- Fixed foot of a palletizing robot; 400 a year. Datum: mounting face and turning axis, x forward.
- Below: eight M24 bolts on an 800 mm circle, 7.5° either side of each diagonal; 20 mm pins on the same circle at 135° and 225°, 22 mm proud.
- Above: gearbox face 215 mm up, pilot 426 mm, eighteen M16 screws from below on a 290 mm circle. Its oil outlet, at radius 185 and 120°, must drain to the side.
- A stop pawl on the turning part sweeps radii 302 to 342, down to 213 mm. A fixed lug must meet it about 170° either way from ahead and swing it 18° aside onto its buffer, which stops the turning part at 182°, with 38 kN at 240 mm height.
- Rear: socket plate 704 × 150 mm at x -640, centred 97 mm up, and boards behind it; access cover 274 × 700 mm, 208 mm up, centred at x -483.
- A 30 mm harness and an 8 mm hose run from there up the axis. A 20 mm foam plug shuts their way round them; plate and cover lie on 6 mm foam, squeezed to 4 on the raw casting.
- On the floor behind the plate: a harness clamp at x -392 on two M6 screws 54 mm apart, and an M6 earth screw at x -500, y 110.
- A 10 mm zeroing pin enters from above at x 385.
- Overturning moment 35 kN m; splashes.

The base must join a wide bolt circle, a narrow gearbox face and a dry room for plugs. One ductile iron casting does all three. It is cast in a package of three stacked cores, and milled from below and above.

Overturning puts 4 × 35 / (8 × 0.8) = 22 kN on a bolt. The bolts stand in bosses with their heads 64 mm up, and of the sole only the four feet are faced.

A neck rises to the gearbox, about 33 mm thick at its narrowest, under a 38 mm flange for the M16 screws. Its open middle lets the harness up. A cable way 160 mm wide leads there from the rear box, whose 20 mm walls carry the threads for plate and cover.

The pawl meets a lug at the rear, 44 mm thick, that widens from 28 mm at the top to 148 at its root. There 38 kN × 100 mm gives about 24 MPa.

Two crossing drillings bring the oil to a plug in the neck's side.

The model, in CadQuery:

```python
"""Base."""

from math import acos, atan2, cos, degrees, hypot, radians, sin, tan
import cadquery as cq

DRAFT, STOCK, LEAD_IN = 1.5, 3, 1
CLEAR = {16: 17.5, 24: 26}
DRILL_POINT, JIG_POINT = 140, 118
PLUG_D, PLUG_PITCH, OIL_WAY = 16, 1.5, 10
GAUGE_D = 10  # an axis is at zero when a gauge pin passes through a reamed hole in each of its two links
BASE_PCD, BASE_HALF, BASE_BOLT_Z, NECK_Z = 800, 395, 64, 215
BOX_FRONT, BOX_REAR, BOX_TOP, BOX_FLOOR = -326, -640, 208, 26
WAIST_GAUGE_R = 385
DRAIN_R = 185
DRAIN_ANGLE = 120
DRAIN_Z = 192
HUB_R, HUB_SCREW_R = 213, 145  # the waist reducer's hub and the circle of its screws


def polar(r, angle, x=0, y=0):
    return x + r * cos(radians(angle)), y + r * sin(radians(angle))


def grid(xs, ys):
    return [(x, y) for x in xs for y in ys]


SIDES = (1, -1)


def belt(*wheels):
    """The outline of a belt led anticlockwise round circles (x, y, r)."""
    normals = [
        degrees(atan2(b[1] - a[1], b[0] - a[0]) - acos((a[2] - b[2]) / hypot(b[0] - a[0], b[1] - a[1])))
        for a, b in zip(wheels, wheels[1:] + wheels[:1])
    ]
    outline = cq.Workplane()
    for k, (x, y, r) in enumerate(wheels):
        first, last = normals[k - 1], normals[k]
        sweep = (last - first) % 360
        start, middle, end = (polar(r, a, x, y) for a in (first, first + sweep / 2, last))
        outline = outline.lineTo(*start) if k else outline.moveTo(*start)
        outline = outline.threePointArc(middle, end)
    return outline.close().val()


def rounded(*corners):
    """An anticlockwise convex polygon whose corners (x, y, r) are rounded."""
    wheels = []
    for before, (x, y, r), after in zip(corners[-1:] + corners, corners, corners[1:] + corners[:1]):
        a, b = (cq.Vector(p[0] - x, p[1] - y).normalized() for p in (before, after))
        centre = cq.Vector(x, y) + (a + b) * (r / abs(a.cross(b).z))
        wheels.append((centre.x, centre.y, r))
    return belt(*wheels)


def oblong(x0, x1, y0, y1, r):
    return rounded((x0, y0, r), (x1, y0, r), (x1, y1, r), (x0, y1, r))


def disc(r, x=0, y=0):
    return cq.Workplane().moveTo(x, y).circle(r).val()


def slab(outline, plane, height, edge=0, draft=DRAFT):
    """A drafted body on a plane (under it, if height < 0), with its far edge rounded."""
    body = cq.Workplane().add(outline).toPending().extrude(abs(height), taper=draft)
    if edge:
        body = body.faces(">Z").edges().fillet(edge)
    if height < 0:
        body = body.mirror("XY")
    return cq.Workplane(obj=body.val().moved(plane.location))


def across(outline, y0, y1, edge=0, draft=DRAFT):
    return slab(outline, cq.Plane.named("XZ", (0, y0, 0)), y0 - y1, edge, draft)


def along(outline, x0, x1, edge=0, draft=DRAFT):
    return slab(outline, cq.Plane.named("YZ", (x0, 0, 0)), x1 - x0, edge, draft)


def upright(outline, z0, z1, edge=0, draft=DRAFT):
    return slab(outline, cq.Plane.named("XY", (0, 0, z0)), z1 - z0, edge, draft)


def spun(*points):
    """The body that the section (r, z) sweeps about z."""
    return cq.Workplane("XZ").polyline(points).close().revolve(360, (0, 0), (0, 1))


def spun_round(points, low, high, r):
    """The body that the section (r, z) sweeps about z, with its corners between two heights rounded."""
    corners = cq.selectors.BoxSelector((1, low, -1), (1000, high, 1))
    section = cq.Sketch().polygon([*points, points[0]]).vertices(corners).fillet(r)
    return cq.Workplane("XZ").placeSketch(section).revolve(360, (0, 0), (0, 1))


def point_length(d, angle=DRILL_POINT):
    return d / 2 / tan(radians(angle / 2))


def blind_hole(d, depth, core=None, drilled=None, angle=DRILL_POINT):
    """The metal taken by a hole down from z = 0, whose drill may be smaller and go deeper."""
    core, drilled = core or d, drilled or depth
    points = [
        (0, -drilled - point_length(core, angle)),
        (core / 2, -drilled),
        (core / 2, -depth),
        (d / 2, -depth),
        (d / 2, 1),
        (0, 1),
    ]
    return spun(*dict.fromkeys(points))


def tapped_hole(d, depth, pitch):
    return blind_hole(d, depth, d - pitch, depth + 3 * pitch)


def pattern(tool, plane, points=((0, 0),)):
    """A tool at each of several points on a plane."""
    return cq.Workplane(plane).pushPoints(points).eachpoint(lambda place: tool.val().moved(place), True)


CORNERS = range(45, 360, 90)
BASE_BOLTS = [polar(BASE_PCD / 2, corner + side * 7.5) for corner in CORNERS for side in SIDES]
GUIDE_ANGLES = (135, 225)  # a round pin and a diamond pin
GUIDE_PINS = [polar(BASE_PCD / 2, a) for a in GUIDE_ANGLES]
FEET = [polar(BASE_PCD / 2, corner) for corner in CORNERS]

LID = cq.Plane((-483, 0, BOX_TOP))
LID_SCREWS = grid((-124, 124), (-335, -112, 112, 335))
PANEL = cq.Plane((BOX_REAR, 0, 97), (0, -1, 0), (-1, 0, 0))  # its x is the robot's right, its y is up
PANEL_SCREWS = grid((-338, -112, 112, 338), (-63, 63))
CLAMP_SCREWS = [(-392, 27), (-392, -27)]
EARTH_AT = (-500, 110)
NECK_SEAT = 38
WAIST_DRAIN = cq.Plane((*polar(226, DRAIN_ANGLE), DRAIN_Z), (0, 0, 1), (*polar(1, DRAIN_ANGLE), 0))
WAY_HALF = 80
WAY_TOP = 132


def base_body():
    w, sole = BASE_HALF, 8
    outline = rounded((-400, -w, 20), (262, -w, 120), (385, -255, 120), (424, 0, 900), (385, 255, 120), (262, w, 120), (-400, w, 20))
    base = upright(outline, sole, 84, 12)
    for corner in CORNERS:
        foot = upright(oblong(345, 520, -120, 120, 30), sole + 1, -STOCK).rotate((0, 0, 0), (0, 0, 1), corner)
        base = base.union(foot.intersect(upright(outline, sole, -STOCK)))
    top = NECK_Z + 4 + STOCK
    neck = [(0, 70), (380, 70), (380, 80), (243, 118), (240, 146), (203, 178), (203, 196), (222, 202), (222, top), (0, top)]
    base = base.union(spun_round(neck, 100, 200, 10))
    for a, b in zip(BASE_BOLTS[::2], BASE_BOLTS[1::2]):
        base = base.union(upright(belt((*a, 42), (*b, 42)), 76, 100, 7, draft=6))
    base = base.union(upright(oblong(-340, -190, -100, 100, 12), 70, 152, 20))  # hood over the cable way
    # two pads in front; the zeroing pin enters the outer one
    base = base.union(upright(oblong(235, 335, -45, 45, 10), 80, 124, 5))
    base = base.union(upright(oblong(320, 400, -40, 40, 10), 76, 102, 5))
    for x, y, top in ((240, -65, 130), (-76, -259, 120), (-76, 259, 120)):  # small bosses
        base = base.union(upright(disc(13, x, y), 100, top, 3, draft=8))
    base = base.union(box_body(sole))
    # lug that the waist's stop pawl meets
    base = base.union(along(rounded((-74, 140, 4), (74, 140, 4), (14, 272, 8), (-14, 272, 8)), -342, -298, 3, draft=0))
    base = base.union(slab(disc(16), WAIST_DRAIN, -36, draft=0))
    for side in SIDES:  # ears at the box's front corners
        ear = belt((-340, 80, 20), (-305, 80, 20), (-322, 170, 26))
        base = base.union(across(ear, side * (BASE_HALF - 15), side * (BASE_HALF + 2), 3, draft=0))
    return base


def box_body(sole):
    """The connection box at the rear, with a hood over its sockets."""
    outline = rounded((-646, sole, 6), (BOX_FRONT, sole, 6), (BOX_FRONT, BOX_TOP, 16), (-732, BOX_TOP, 8))
    return (
        across(outline, BASE_HALF + 4, -BASE_HALF - 4, draft=0)
        .faces("|Y").edges().fillet(5)
        .cut(along(oblong(-372, 372, -40, 184, 8), BOX_REAR, BOX_REAR - 120, draft=0))
        # room for the rear bolts
        .cut(cq.Workplane(origin=(0, 0, 100)).pushPoints(sorted(BASE_BOLTS)[:2]).circle(28).extrude(BOX_TOP - 100))
    )


def base_cores():
    """The hollow under the neck and the corners, the cable way and the room in the box"""
    seat = NECK_Z - NECK_SEAT - 2
    section = [(0, -30), (338, -30), (335, 58), (215, 92), (172, 140), (170, seat), (80, seat), (78, 250), (0, 250)]
    hollow = spun_round(section, 0, 200, 8)
    way = along(oblong(-WAY_HALF, WAY_HALF, BOX_FLOOR, WAY_TOP, 14), -380, -130, draft=0)
    room = across(oblong(BOX_REAR + 20, BOX_FRONT - 20, BOX_FLOOR, BOX_TOP - 20, 4), 190, -190, draft=0)
    wings = across(oblong(BOX_REAR + 20, -365, BOX_FLOOR, BOX_TOP - 20, 4), 378, -378, draft=0)
    mouth = upright(oblong(-593, -373, -320, 320, 15), BOX_TOP - 30, BOX_TOP + 30, draft=0)
    window = along(oblong(-325, 325, 97 - 52, 97 + 52, 10), BOX_REAR + 30, BOX_REAR - 10, draft=0)
    corners = upright(rounded((BOX_FRONT, -373, 15), (252, -373, 100), (364, -246, 100), (401, 0, 880), (364, 246, 100), (252, 373, 100), (BOX_FRONT, 373, 15)), -25, 48, 8)
    for x, y in BASE_BOLTS:
        corners = corners.cut(upright(belt((x, y, 29), (1.25 * x, 1.25 * y, 8)), 60, -40))
    for x, y in GUIDE_PINS:
        corners = corners.cut(upright(disc(18, x, y), 60, -40))
    return [hollow, corners, way, room, wings, mouth, window]


body = base_body()
for core in base_cores():
    body = body.cut(core)

# feet and guide pins
body = body.cut(cq.Workplane().pushPoints(FEET).circle(135).extrude(-2 * STOCK))
guide_hole = blind_hole(20.03, 30, 19.5, 31).mirror("XY")
body = body.cut(pattern(guide_hole, cq.Plane.named("XY"), GUIDE_PINS))

# the reducer's seat and its screws
seat_r, neck_top = HUB_R + 0.15, NECK_Z + 4
body = body.cut(
    spun(
        (0, NECK_Z),
        (seat_r, NECK_Z),
        (seat_r, neck_top - LEAD_IN),
        (seat_r + LEAD_IN, neck_top),
        (230, neck_top),
        (230, neck_top + 2 * STOCK),
        (0, neck_top + 2 * STOCK),
    )
)
screw_z = NECK_Z - NECK_SEAT
body = body.cut(cq.Workplane(origin=(0, 0, screw_z)).polarArray(HUB_SCREW_R, 10, 360, 18).circle(16).extrude(-2 - 2 * STOCK))
body = body.cut(cq.Workplane(origin=(0, 0, screw_z - 1)).polarArray(HUB_SCREW_R, 10, 360, 18).circle(CLEAR[16] / 2).extrude(NECK_SEAT + 2))

# base bolts
bolts = cq.Workplane(origin=(0, 0, BASE_BOLT_Z)).pushPoints(BASE_BOLTS)
body = body.cut(bolts.circle(24).extrude(100 - BASE_BOLT_Z + 2 * STOCK))
bolts = cq.Workplane(origin=(0, 0, -1)).pushPoints(BASE_BOLTS)
body = body.cut(bolts.circle(CLEAR[24] / 2).extrude(BASE_BOLT_Z + 2))

# screws of the lid, the panel, the cable clamp and the earth
body = body.cut(pattern(tapped_hole(6, 13, 1), LID, LID_SCREWS))
body = body.cut(pattern(tapped_hole(6, 13, 1), PANEL, PANEL_SCREWS))
body = body.cut(cq.Workplane(origin=(0, 0, BOX_FLOOR + 1)).pushPoints([*CLAMP_SCREWS, EARTH_AT]).circle(3).extrude(-21))

# a plug's thread, and a drilling from it to the oil
drain_top = cq.Plane((*polar(DRAIN_R, DRAIN_ANGLE), NECK_Z))
body = body.cut(pattern(blind_hole(OIL_WAY, NECK_Z - DRAIN_Z + 6), drain_top))
body = body.cut(pattern(tapped_hole(PLUG_D, 14, PLUG_PITCH), WAIST_DRAIN))
body = body.cut(pattern(blind_hole(OIL_WAY, 48, angle=JIG_POINT), WAIST_DRAIN))

# the zeroing pin's hole, and the holes in the ears
body = body.cut(pattern(blind_hole(GAUGE_D, 16, 9.8, angle=JIG_POINT), cq.Plane((WAIST_GAUGE_R, 0, 102))))
for side in SIDES:
    ear_face = cq.Plane((-322, side * (BASE_HALF + 2), 170), (1, 0, 0), (0, side, 0))
    body = body.cut(pattern(blind_hole(12, 10, angle=JIG_POINT), ear_face))

result = body
```
